Background: a flexible shaft is coupled to its drive unit on site, often with gloves on, and this part holds it there.

- The drive unit ends in a boss with an M64 x 1.5 outside thread. From the boss's 66 mm shoulder (datum), a relief runs to 2.65 mm and the thread to the end face at 12.5 mm.
- The shaft's plain collar, 54 diameter and 3 thick, lies on that end face, which is 37.6 inside. It must be held at any angle.
- Behind the collar the shaft is up to 27 mm thick. The part stays on the shaft and must slide back along it while the shaft is entered.
- It must stop the collar from turning under 1.9 N m in either direction.
- Worked by hand, no tools, in dry dust.
- 300 needed a year.

A collar held at any angle means friction. At 0.15 and a mean radius of 23 mm, holding 1.9 N m takes 1.9 / (0.15 x 0.023) = 550 N. On this thread that is about 5 N m by hand, so I make the outside 75 mm and knurl it. Whether it stays tight when the shaft reverses needs a test.

The nut is turned from 6061-T6 bar: knurled, bored and threaded, parted off and faced.

The cup is 15 mm deep. Collar and boss together reach 15.5 mm from the shoulder, so the rim stays 0.5 mm clear and all the force goes into the collar. A 2.65 mm relief at the bottom gives the threading tool its run-out.

The 5 mm end wall has a 28 mm hole. It passes the 27 mm shaft with 0.5 mm all round and still covers the collar from 29 mm outward. Both ends of the hole are chamfered, so they don't scrape the shaft.

The model, in CadQuery:

```python
"""Cap nut. Knurled outside; slides back along the shaft while the shaft is entered, then clamps its collar at any angle.

z = 0 is the open rim, 0.5 mm out from the boss's shoulder when tight; z runs away from the drive unit.
"""

import cadquery as cq

THREAD_D = 64
RELIEF_W = 2.65
NUT_D = 75
NUT_L = 20
NUT_WALL = 5
NUT_HOLE = 28


def half_section(*points):
    """Half section of a round piece from (diameter, z) corners."""
    return cq.Workplane("XZ").polyline([(d / 2, z) for d, z in points]).close()


def groove(inner_d, outer_d, z, width):
    return half_section((inner_d, z), (outer_d, z), (outer_d, z + width), (inner_d, z + width))


NUT_DEPTH, NUT_RELIEF_D = NUT_L - NUT_WALL, THREAD_D + 0.6

nut = half_section(
    (THREAD_D + 1, 0), (THREAD_D, 0.5), (THREAD_D, NUT_DEPTH), (NUT_HOLE + 1, NUT_DEPTH), (NUT_HOLE, NUT_DEPTH + 0.5), (NUT_HOLE, NUT_L - 0.5), (NUT_HOLE + 1, NUT_L),
    (NUT_D - 2, NUT_L), (NUT_D, NUT_L - 1), (NUT_D, 0.5), (NUT_D - 1, 0)).revolve(360, (0, 0), (0, 1))
nut = nut.cut(groove(THREAD_D - 1, NUT_RELIEF_D, NUT_DEPTH, -RELIEF_W).revolve(360, (0, 0), (0, 1)))

result = nut
```
